- Carries a robot's drive wheel and the last gear of its gearbox.
- Heights z along the shaft, from the gearbox's motor-side face toward the wheel.
- Two bronze bushes, bore 6.00: z = -1.7 to 3.3, and 11.4 to 16.4. The second also takes outward thrust on its inner face.
- Gear with a soft 6.00 bore, 3 mm wide, from z = 7.1; it must not slip.
- Inward thrust: a shim and a DIN 6799 clip, size 5, 0.7 thick, whose inner face is at z = 17.6.
- The rear end stays within z = -2.5.
- Hubs: 6 mm D shaft, 5.5 over a flat 12 long, ending at z = 33.
- Loads at z = 30.5: 20 N weight with 30 N drive, and 0.98 N m.
- Dry rooms, 30,000 a year.

Bushes and hubs fix a 6 mm shaft, so the free choices are how it holds the gear and takes thrust.

It is turned from stainless 303, which cuts freely and won't rust where it stands bare outside the gearbox. The journals are ground to 5.96, for 0.04 of play. A straight knurl of 6.02 mean size bites into the gear's soft bore. The gear comes on from the rear, over the smaller journal, and stops against an 8 mm collar.

That collar is 1.2 thick, and its other face runs on the front bush with 0.1 of float, so one shoulder does two jobs.

The clip groove, 5 mm across, is the weakest section. The combined 36 N acts 12.9 mm away and gives 38 MPa in bending; the torque adds 40 MPa of shear. The flat is milled 12 mm long from the end.

The part in build123d (millimetres):

```python
"""Output shaft."""

from build123d import *

LEAD_IN, SMALL_LEAD_IN = 0.3, 0.2
WHEEL_W, WHEEL_Z = (1.5, 2, 3), (2.2, 4.4, 7.1)  # 0.7 between the layers, more than all floats and tilts together
FLOAT = 0.1
REAR_BOSS_H = 2.5
LIP_T = 0.8  # the shoulder that a bush is pressed against
SHAFT_D = 5.96
SHAFT_END, SHAFT_CHAMFER = 33, 0.4
FLAT_ACROSS = 5.5
FLAT_L = 12
SEAT_D = 6.02  # the mean size of the straight knurl, which cuts into the gear's soft bore
COLLAR_D, COLLAR_T = 8, 1.2  # the gear stops on one face, and the other runs on the front bush
BUSH_L = 5
SHIM_T = 0.3
CLIP_GROOVE_D = 5
CLIP_GROOVE_W = 0.75
COLLAR_Z = WHEEL_Z[2] + WHEEL_W[2]
FRONT_BUSH_Z = COLLAR_Z + COLLAR_T + FLOAT
BOSS_TOP = FRONT_BUSH_Z + BUSH_L + LIP_T
CLIP_Z = BOSS_TOP + FLOAT + SHIM_T


def edges_at(part, z):
    return [e for e in part.edges() if abs(e.bounding_box().min.Z - z) < 1e-4 and e.bounding_box().size.Z < 1e-4]


def turned(points):
    """A solid of revolution about Z from (radius, height) corners."""
    with BuildPart() as solid:
        with BuildSketch(Plane.XZ):
            with BuildLine():
                Polyline(*points, close=True)
            make_face()
        revolve(axis=Axis.Z)
    return solid.part


def ring(outside, bore, height):
    with BuildPart() as part:
        with BuildSketch():
            Circle(outside / 2)
            Circle(bore / 2, mode=Mode.SUBTRACT)
        extrude(amount=height)
    return part.part


r = SHAFT_D / 2
with BuildPart() as shaft:
    add(turned([(0, -REAR_BOSS_H), (r, -REAR_BOSS_H), (r, WHEEL_Z[2]), (SEAT_D / 2, WHEEL_Z[2] + LEAD_IN), (SEAT_D / 2, COLLAR_Z), (COLLAR_D / 2, COLLAR_Z),
                (COLLAR_D / 2, COLLAR_Z + COLLAR_T), (r, COLLAR_Z + COLLAR_T), (r, SHAFT_END), (0, SHAFT_END)]))
    chamfer(edges_at(shaft, SHAFT_END), SHAFT_CHAMFER)
    chamfer(edges_at(shaft, -REAR_BOSS_H), SMALL_LEAD_IN)
    with Locations((0, 0, CLIP_Z)):
        add(ring(COLLAR_D, CLIP_GROOVE_D, CLIP_GROOVE_W), mode=Mode.SUBTRACT)
    with Locations((FLAT_ACROSS - r, 0, SHAFT_END)):
        Box(r, SHAFT_D, FLAT_L, align=(Align.MIN, Align.CENTER, Align.MAX), mode=Mode.SUBTRACT)

result = shaft.part
```
